Requirements for the front half of a two-part piston in a 20 mm air cylinder with a hard anodised bore. Datum: the cylinder's front wall, with the piston fully forward.
- A urethane stop ring, 14 × 9 × 2 mm, is carried in the front face and touches the wall.
- Rod: 7.94 mm, its flat end 5 mm from the datum, drawn tight by an M4 screw from the rear. An O-ring, 4 × 1 mm, seals between rod and piston around the screw.
- A 1.2 mm air hole enters the cylinder 3.8 mm from the datum and must not be shut off.
- Piston seal: 20 × 14 × 2.2 mm, working both ways.
- Rear face at 8.7 mm: a ring magnet, 19 × 12 × 3 mm, lies on it. The rear half centres here with a 7.97 mm spigot, 1 mm long.
- Force: 220 N at 7 bar; stroke 5 mm, 180 cycles a minute.
- 10,000 a year.

Everything here is round and on one axis, so the piston is turned from 6061-T6 bar, with the lands, seal groove and rod seat cut in one chucking to keep them concentric. It is light, doesn't disturb the magnet's field, and is anodised against wear.

It is 8.2 mm long and 19.85 mm across, with 0.15 mm of play in the bore; the seal does the sealing. The first 3.6 mm are turned down to 17 mm. With the piston fully forward, most of the air hole opens onto this nose, not onto the full land.

The stop ring is pressed into a pocket 13.7 mm across and 1.5 mm deep, and stands 0.5 mm proud. Behind the pocket, an 8 mm seat takes the rod's end 4.5 mm from the front face. In its floor, a recess 0.8 mm deep squeezes the 1 mm O-ring by a fifth.

The seal groove is 2.5 mm wide, with its root at 14 mm. At the rear, a socket 1.2 mm deep leaves 0.2 mm beyond the spigot, so that the shoulders meet first.

The part in CadQuery (millimetres):

```python
"""Piston. The face toward the rod is at z = 0, 0.5 mm behind the brief's datum; z runs to the rear."""

import cadquery as cq

LEAD_IN = 0.3
EDGE_BREAK = 0.2
BORE_D = 20
ROD_D = 8
SCREW_CLEAR_D = 4.2
POCKET_D, POCKET_DEPTH = 13.7, 1.5  # grips the stop ring
PISTON_D, PISTON_L, PISTON_NOSE_D, PISTON_NOSE_L = 19.85, 8.2, 17, 3.6
ROD_SEAT_DEPTH = 4.5
SEAL_GROOVE_D, SEAL_GROOVE_AT, SEAL_GROOVE_W = 14, 4.6, 2.5
GASKET_SEAT_D = 6.3
GASKET_SEAT_DEPTH = 0.8
SPIGOT_D = 8
SPIGOT_SEAT_DEPTH = 1.2


def ring_groove(root_d, outer_d, at, width):
    return cq.Workplane("XY", origin=(0, 0, at)).circle(outer_d / 2).circle(root_d / 2).extrude(width)


def rim(part, d, z):
    """The round edge of that diameter at that height."""
    return part.edges("%CIRCLE").filter(
        lambda e: abs(2 * e.radius() - d) < 1e-4 and abs(e.Center().z - z) < 1e-4
    )


piston = (
    cq.Workplane("XY")
    .circle(PISTON_NOSE_D / 2)
    .extrude(PISTON_NOSE_L)
    .faces(">Z")
    .workplane()
    .circle(PISTON_D / 2)
    .extrude(PISTON_L - PISTON_NOSE_L)
)
piston = (
    rim(piston, PISTON_NOSE_D, 0)
    .add(rim(piston, PISTON_D, PISTON_NOSE_L))
    .add(rim(piston, PISTON_D, PISTON_L))
    .chamfer(EDGE_BREAK)
)
piston = piston.cut(ring_groove(SEAL_GROOVE_D, BORE_D, SEAL_GROOVE_AT, SEAL_GROOVE_W))

piston = piston.faces("<Z").workplane().hole(POCKET_D, POCKET_DEPTH)
piston = (
    piston.faces("<Z")
    .workplane()
    .cboreHole(SCREW_CLEAR_D, GASKET_SEAT_D, ROD_SEAT_DEPTH + GASKET_SEAT_DEPTH)
)
piston = piston.faces("<Z").workplane().hole(ROD_D, ROD_SEAT_DEPTH)
piston = piston.faces(">Z").workplane().hole(SPIGOT_D, SPIGOT_SEAT_DEPTH)

piston = rim(piston, POCKET_D, 0).chamfer(LEAD_IN)
piston = rim(piston, ROD_D, POCKET_DEPTH).chamfer(LEAD_IN)
piston = rim(piston, SPIGOT_D, PISTON_L).chamfer(LEAD_IN)

result = piston
```
